Behind each hip of a toy robot sits a round red ornament that a child also uses as a handle. It mounts on a flat steel flange, 9.6 mm wide and 0.76 mm thick, whose face is the datum. One central M3×8 screw holds it through a 4 mm hole in the flange, with a head 5.6 mm across and a nut 2.4 mm thick behind the flange. Pushed right down, the handle swings in between the leg's strips, and the screw's axis comes within 13.4 mm of the axis of a nut on the shin, whose corners reach 3.2 mm. So the ornament may reach no more than 10.2 mm from the screw's axis. The child may push its edge with 17 N and tighten the screw to 250 N. The colour must survive loose packing in a parcel. We need 100,000 a year.

I mould it in red ABS, so a scratch shows the same colour beneath. At 20 mm across it is easy to push, and it passes the shin's nut with only 0.2 mm to spare when the screws sit in the middle of their holes. With the screws off centre in their 4 mm holes, the rim can touch the nut up to 4° before the end of the swing. That costs a little travel, and a mark there still shows red. The disc must not grow.

It is 5 mm high, but a screw over the full height would need 5 + 0.76 + 2.4 = 8.2 mm. The head therefore sits in a dish 0.8 mm deep, and the nut gets its full thread. Under the head 250 N gives about 15 MPa, which a 6 mm boss carries to the flange. There the 4 mm hole leaves the boss 14.7 mm² to stand on, so it bears about 17 MPa, still under half of the 40 MPa or so at which ABS yields.

Round the boss stands a 12 mm hub, whose wall lies mostly outside the 9.6 mm flange, so the boss bears the clamp. Hub and boss are cored apart and the back is hollow, with a 1.4 mm wall behind the sunk face, to avoid sink marks. Four 0.8 mm ribs tie hub to rim. The mould parts at the back of the rim, with 1° of draft on the outer walls.

CAD program (CadQuery, mm):

```python
"""Hip disc. The hub stands on z = 0; the face has a sunk ring, and the back is hollow, with ribs from hub to rim."""

from math import radians, tan
import cadquery as cq

DRAFT = 1
ROOT_R, RIB_R, SEAT_R = 0.5, 0.35, 0.15  # inside corners
BORE = 3.2  # at its narrow end; bores have half the draft
DISC_D, DISC_H, DISC_RIM_H, DISC_WALL, DISC_EDGE_R = 20, 5, 2.8, 1.4, 0.7
DISC_HUB_D, DISC_SEAT_D, DISC_SEAT_DEPTH, DISC_RIBS, DISC_RIB_W = 12, 6.2, 0.8, 4, 0.8
DISC_HUB_WALL, DISC_BOSS_D = 1, 6  # the hub is cored round a boss that bears the screw's clamp
DISC_PANEL_D, DISC_EYE_D, DISC_PANEL_DEPTH = DISC_D - 2 * DISC_WALL, 8.4, 0.4  # the face is sunk between its rim and the eye round the screw


def lean(depth):
    return depth * tan(radians(DRAFT))


def corner(r, z):
    return cq.selectors.NearestToPointSelector((r, z, 0))


r, hub, boss, eye = DISC_D / 2, DISC_HUB_D / 2, DISC_BOSS_D / 2, DISC_EYE_D / 2
rim, panel, seat = DISC_H - DISC_RIM_H, DISC_H - DISC_PANEL_DEPTH, DISC_H - DISC_SEAT_DEPTH
floor, core = panel - DISC_WALL, hub - DISC_HUB_WALL

points = [
    ((BORE + lean(seat)) / 2, 0), (boss - lean(floor), 0), (boss, floor), (core, floor), (core + lean(floor), 0),
    (hub - lean(floor), 0), (hub, floor), (r - DISC_WALL - lean(floor - rim), floor), (r - DISC_WALL, rim), (r, rim), (r - lean(DISC_RIM_H), DISC_H),
    (DISC_PANEL_D / 2, DISC_H), (DISC_PANEL_D / 2 - DISC_PANEL_DEPTH, panel), (eye + DISC_PANEL_DEPTH, panel), (eye, DISC_H),
    (DISC_SEAT_D / 2 + lean(DISC_SEAT_DEPTH), DISC_H), (DISC_SEAT_D / 2, seat), (BORE / 2, seat),
]
section = (
    cq.Sketch()
    .polygon(points + points[:1])
    .vertices(corner(r, DISC_H))
    .fillet(DISC_EDGE_R)
    .reset()
    .vertices(corner(boss, floor) + corner(core, floor) + corner(hub, floor) + corner(r - DISC_WALL, floor))
    .fillet(ROOT_R)
    .reset()
    .vertices(corner(DISC_SEAT_D / 2, seat))
    .fillet(SEAT_R)
    .reset()
)
disc = cq.Workplane("XZ").placeSketch(section).revolve(360, (0, 0, 0), (0, 1, 0))

ribs = (
    cq.Workplane("XY", origin=(0, 0, floor))
    .polarArray((r + hub - DISC_WALL) / 2, 45, 360, DISC_RIBS)
    .rect(r - hub - DISC_WALL / 2, DISC_RIB_W)
    .extrude(rim - floor, taper=DRAFT)
)
disc = disc.union(ribs)
disc = (
    disc.edges("%LINE and #Z")
    .filter(lambda edge: abs(edge.Center().z - floor) < SEAT_R and edge.Length() > DISC_WALL)
    .fillet(RIB_R)
)

result = disc
```
